Needed: 320 a year of an inner member that links two flexible hinges inside a hollow bar.

Measured from the centre of one hinge, the next is 37 mm away. The member lies on the line between them.

- Each hinge is a pair of 0.5 mm wires, centres 0.66 mm apart. They must stay free for 5 mm on either side of the hinge's centre, and are then bonded in the member over 4 mm.
- A 0.18 mm line and a 0.25 mm conductor bundle pass through lengthwise, 0.38 mm above or below the wires' plane, depending on the place, and 0.14 mm to either side of the middle.
- The bar round it has a 1.7 mm bore. In 17 of every 32 places the bar turns on the member, and a 0.4 mm rubber thread between them must be squeezed to 0.28 mm, with 0.02 mm left on the far side.
- Loads: 7 N mm of bending from a hinge; at worst, a finger's 10 N at mid-length.
- Heaters at 120 °C end just short of it.

A thin tube does all of this: wires in its ends, line and conductors through the middle, and a round outside for the bar to turn on.

Its length is what the free wires leave: 37 - 2 x 5 = 27 mm. The outside is what the thread leaves: 1.7 - 0.28 - 0.02 = 1.4 mm. The pair of wires is 0.66 + 0.5 = 1.16 mm wide, so the bore is 1.2 mm, with a thin film of epoxy at each side. That fixes the wall at 0.1 mm.

The hinge's 7 N mm on a section modulus of 0.124 mm³ gives only 56 MPa. The finger is harder: 10 x 27 / 4 = 67 N mm, or about 540 MPa if the bar round it takes no share. So the tube is 304, bought hard-drawn, and this case has to be tested.

It is cut from stock and faced. A 0.03 mm chamfer on both edges of each rim protects the enamel of the conductors.

The model, in CadQuery:

```python
"""Core. Its axis is Z; the origin is at mid-length, 18.5 mm from either hinge's centre."""

import cadquery as cq

WIRE_FREE = 10  # the length that bends
CORE_D = 1.4
CORE_BORE = 1.2
CORE_BREAK = 0.03
PITCH = 37
CORE_LENGTH = PITCH - WIRE_FREE

result = (
    cq.Workplane("XY")
    .circle(CORE_D / 2)
    .circle(CORE_BORE / 2)
    .extrude(CORE_LENGTH / 2, both=True)
    .faces("<Z or >Z")
    .edges()
    .chamfer(CORE_BREAK)
)
```
